A drone's leg comes off by hand for transport, and this part is the leg's upper end. Zero is the lower face of the body's socket, with up along the leg positive: the socket's bore is 17 mm wide and 39 mm deep, crossed by a 4 mm pin at 21 mm. The leg is a carbon tube, 20 mm outside and 18 mm inside, which ends at -5 and takes a 3 mm dowel at -16; a hand-turned collar with a 20.5 mm lip pushes up at -5, has 25.8 mm of room above that lip, and catches its thread 14 mm before the leg is home. On landing the skid, 246 mm below zero on a leg that leans 25 degrees, may take 177 N upward; 30,000 are needed a year, for use in rain and mud.

Landing bends the plug most at the socket's mouth: 177 N x 246 mm x sin 25 = 18.4 N m. With a 16.94 mm barrel and a 12 mm bore that is about 52 MPa, low for 6061 aluminium; the slotted end is to be tested. The part is turned, then milled and drilled, and anodised against mud and rain.

A flange 24 mm across and 5 mm thick sits between collar and socket, so the collar draws it flat against the socket's face. The barrel runs 37 mm up and stops 2 mm short of the socket's floor, so the flange always seats first.

A 4.1 mm slot straddles the pin and stops the leg turning. Its mouth flares to 9 mm and turns a leg that is offered up to about 30 degrees askew. It reaches the pin 18 mm before home, 4 mm ahead of the collar's thread. Below, a 17.8 mm spigot is bonded into the tube.

CAD program (build123d, mm):

```python
"""Leg plug. z runs up the leg from the skid's axis, so the brief's zero, the socket's lower face, lies at z = 246."""

from build123d import *

CUT = Mode.SUBTRACT
BOND = 0.2  # glue gap on a diameter
CLOCK_D = 3
TUBE_WALL = 1
STRUT_D = 20
STRUT_TO = 241
PLUG_D = 17
PLUG_FLANGE = 24
PLUG_SEAT = 246
PLUG_TOP = 283
KEY_Z = 267
KEY_D = 4
KEY_MOUTH = 9
KEY_FLARE = 6
STRUT_PIN_Z = 230


def facing(at, z_dir, x_dir=None):
    return Plane(at, x_dir=x_dir, z_dir=z_dir).location


def outline(points, plane=Plane.XY):
    """A polygon; a third number rounds that corner."""
    with BuildSketch(plane) as sketch:
        with BuildLine():
            Polyline(*[p[:2] for p in points], close=True)
        make_face()
        for x, y, r in (p for p in points if len(p) > 2 and p[2] > 0):
            fillet(sketch.vertices().sort_by_distance((x, y, 0))[0], r)
    return sketch.sketch


def pad(sketch, height, direction=(0, 0, 1), mode=Mode.ADD):
    extrude(sketch, height, dir=direction, mode=mode)


def rod(d, start, end, mode=Mode.ADD, at=Location()):
    run = Vector(*end) - Vector(*start)
    with Locations(at * facing(tuple(start), run)):
        Cylinder(d / 2, run.length, align=(Align.CENTER, Align.CENTER, Align.MIN), mode=mode)


def turned(profile, axis=Axis.Z, mode=Mode.ADD, at=Location()):
    """Revolves a profile of (diameter, place along the axis)."""
    points = [(h, d / 2) if axis == Axis.X else (d / 2, h) for d, h in profile]
    revolve(outline(points, Plane(at * Plane.XZ.location)), axis.located(at), mode=mode)


PLUG_SPIGOT, PLUG_BORE = STRUT_D - 2 * TUBE_WALL - BOND, 12
PLUG_LOW = [(PLUG_SPIGOT - 1, STRUT_TO - 22), (PLUG_SPIGOT, STRUT_TO - 21.5), (PLUG_SPIGOT, STRUT_TO), (PLUG_FLANGE, STRUT_TO)]
PLUG_HIGH = [(PLUG_D - 1.66, PLUG_TOP), (PLUG_D - 0.06, PLUG_TOP - 0.8), (PLUG_D - 0.06, PLUG_SEAT), (PLUG_FLANGE, PLUG_SEAT)]
KEY_SLOT = KEY_D + 0.1
KEY_FLOOR = KEY_Z - KEY_D / 2 - 0.5


def key_way(plane=Plane.XY):
    """In the leg's y and z. The flare turns a leg that is offered up to 30 degrees askew."""
    half = [(KEY_SLOT / 2, KEY_FLOOR, 1.7), (KEY_SLOT / 2, PLUG_TOP - KEY_FLARE, 0), (KEY_MOUTH / 2, PLUG_TOP, 2), (KEY_MOUTH / 2, PLUG_TOP + 5, 2)]
    return outline(half + [(-y, z, r) for y, z, r in half[::-1]], plane)


with BuildPart() as plug:
    turned([(PLUG_BORE, PLUG_LOW[0][1]), *PLUG_LOW, *PLUG_HIGH[::-1], (PLUG_BORE, PLUG_TOP)])
    pad(key_way(Plane.YZ.offset(-PLUG_D)), 2 * PLUG_D, (1, 0, 0), CUT)
    rod(CLOCK_D + 0.05, (0, 0, STRUT_PIN_Z), (STRUT_D, 0, STRUT_PIN_Z), CUT)

result = plug.part
```
